A drone's arm tube lies in lower clamp halves on the bottom plate. The part wanted here closes one clamp from above and also supports the deck. All positions are from the tube's axis.

- Tube: 25 mm outside, carbon.
- Lower half: its top lies 0.5 mm below the axis, with M4 threads 17 mm either side, usable for 9 mm. Keep a 1 mm gap so that the clamp can draw.
- Deck: 2 mm plate, underside 20 mm above the axis, with 4.5 mm holes 5.5 mm either side of it.
- The clamp is tightened from above before the deck goes on. The deck must come off without loosening the tube.
- Load: the tube pushes up with as much as 930 N at full thrust.
- Quantity: 160 a year, for outdoor use.

Two jobs at two heights give the shape: low ears for the clamp screws and a crown for the deck. I mill it from 6061-T6 bar, 12 mm along the tube, and anodise it.

The ears end 11 mm above the axis, so an M4 x 20 cap screw reaches 8.5 mm into the lower half. The crown is 20 mm wide and rises to the deck, with 7.5 mm of metal over the tube. Its two M4 threads take M4 x 8 screws, which enter 6 mm and end about 2 mm short of the tube. The deck can thus be lifted while the clamp stays tight.

One thin place is the inner corner between ear and crown. Left sharp, it would have 2.4 mm to the bore. A 3.5 mm radius raises that to 3.8 mm, and ends just where the 7 mm screw head begins. A larger radius would lift the head.

CAD program (FreeCAD, mm):

```python
"""Arm cap. Upper half: its ears take the clamp screws, and the deck is screwed to its crown at +y."""

import math
import FreeCAD as App
import Part
from FreeCAD import Vector

SIDES = (-1, 1)
M4_CLEAR = 4.5
LEAD_IN = 0.5
SPLIT = 1  # gap that the screws of a split clamp draw on
BODY_GAP = 40  # between the plates
ARM_D = 25
CLAMP_L = 12
CLAMP_W = 42
CLAMP_PITCH = 34
CAP_EAR = 11
CAP_CROWN = 10
CROWN_PITCH = 11
CAP_R = 3.5
TO_FAR = Vector(0, 1, 0)


def is_shoulder(e):
    c = e.CenterOfMass
    return math.dist((abs(c.x), c.y), (CAP_CROWN, CAP_EAR)) < 0.01


half = [(CLAMP_W / 2, SPLIT / 2), (CLAMP_W / 2, CAP_EAR), (CAP_CROWN, CAP_EAR), (CAP_CROWN, BODY_GAP / 2)]
outline = half + [(-x, y) for x, y in reversed(half)]
points = [Vector(x, y, -CLAMP_L / 2) for x, y in outline]
profile = Part.Face(Part.makePolygon(points + points[:1]))
cap = profile.extrude(Vector(0, 0, CLAMP_L))
cap = cap.cut(Part.makeCylinder(ARM_D / 2, CLAMP_L + 2, Vector(0, 0, -CLAMP_L / 2 - 1)))

upright = [e for e in cap.Edges if e.BoundBox.ZLength > CLAMP_L / 2]
cap = cap.makeFillet(LEAD_IN, [e for e in upright if not is_shoulder(e)])
cap = cap.makeFillet(CAP_R, [e for e in cap.Edges if is_shoulder(e)])

holes = []
for s in SIDES:
    holes.append(Part.makeCylinder(M4_CLEAR / 2, CAP_EAR, Vector(s * CLAMP_PITCH / 2, CAP_EAR, 0), -TO_FAR))
for s in SIDES:
    holes.append(Part.makeCylinder(4 / 2, CAP_EAR, Vector(s * CROWN_PITCH / 2, BODY_GAP / 2, 0), -TO_FAR))  # tapped M4
cap = cap.cut(holes)

result = cap
Part.show(result)
```
